The open tank of a plasma cutting table needs a stiff edge along each short end. The end wall is a 4 mm steel sheet, 1,840 wide. Take the top edge of its outer face as datum. Your piece lies against that face, level with the top edge, and runs the full 1,840. At both corners it meets a bar of the same outside size that turns away at 90° along the tank's long side, and the corner must close without a gap or a sharp end. Nothing limits it outward.

Plates come in by crane and bump the edge: allow 1 kN, level, at mid-length. Slag and sparks fall beside it, and the tank is painted. We build 30 tables a year with two of these each, so 60 pieces.

The piece is a beam 1,840 long that takes a sideways push, so I want a closed section. I choose hollow section 40 x 50 x 3 in S235, which welds to the sheet, with the 50 upright against the wall.

If I ignore the wall's help, 1 kN at the middle gives 1,000 x 1,840 / 4 = 460 N m. The section has about 5,750 mm³ in that direction, so the stress is 80 MPa and a knock leaves no bend.

Both ends are mitred at 45° on the saw: 1,840 long on the inner face and 1,920 on the outer. The mitre lets the same section carry on round the corner and closes the tube's ends without caps. The rolled corners, 6 mm in radius, leave no sharp edge along the bar for hands or slings. The upright edge where two mitres meet has to be dressed after welding. There are no holes.

The model, in build123d:

```python
"""End rim. The wall's outer face is y = 0 and the bar lies on its -y side; z = 0 is the bar's mid-height, 25 below the wall's top edge."""

from build123d import *

TANK_W = 1840
RIM = (40, 50, 3)
RIGHT = (1, 0, 0)
BACK = (0, 1, 0)


def profile(points, length, plane=Plane.XY, mode=Mode.ADD):
    """A polygon of (x, y) or (x, y, corner radius), extruded from the plane."""
    with BuildSketch(plane, mode=Mode.PRIVATE) as outline:
        with BuildLine():
            Polyline([p[:2] for p in points], close=True)
        make_face()
        for x, y, r in (p for p in points if len(p) == 3):
            fillet(outline.vertices().sort_by_distance((x, y, 0))[0], r)
    extrude(outline.sketch, length, dir=plane.z_dir, mode=mode)


def box_tube(section, length, plane=Plane.XY):
    """Hollow section to EN 10219, outside corners twice the wall."""
    w, h, wall = section
    with BuildSketch(plane, mode=Mode.PRIVATE) as tube:
        RectangleRounded(w, h, 2 * wall)
        RectangleRounded(w - 2 * wall, h - 2 * wall, wall, mode=Mode.SUBTRACT)
    extrude(tube.sketch, length)


inside = TANK_W

w, half = RIM[0], inside / 2
with BuildPart() as bar:
    box_tube(RIM, inside + 2 * w, Plane((-half - w, -w / 2, 0), BACK, RIGHT))
    profile([(-half, 0), (-half - w, -w), (half + w, -w), (half, 0)], 2 * RIM[1], Plane.XY.offset(-RIM[1]), Mode.INTERSECT)

result = bar.part
```
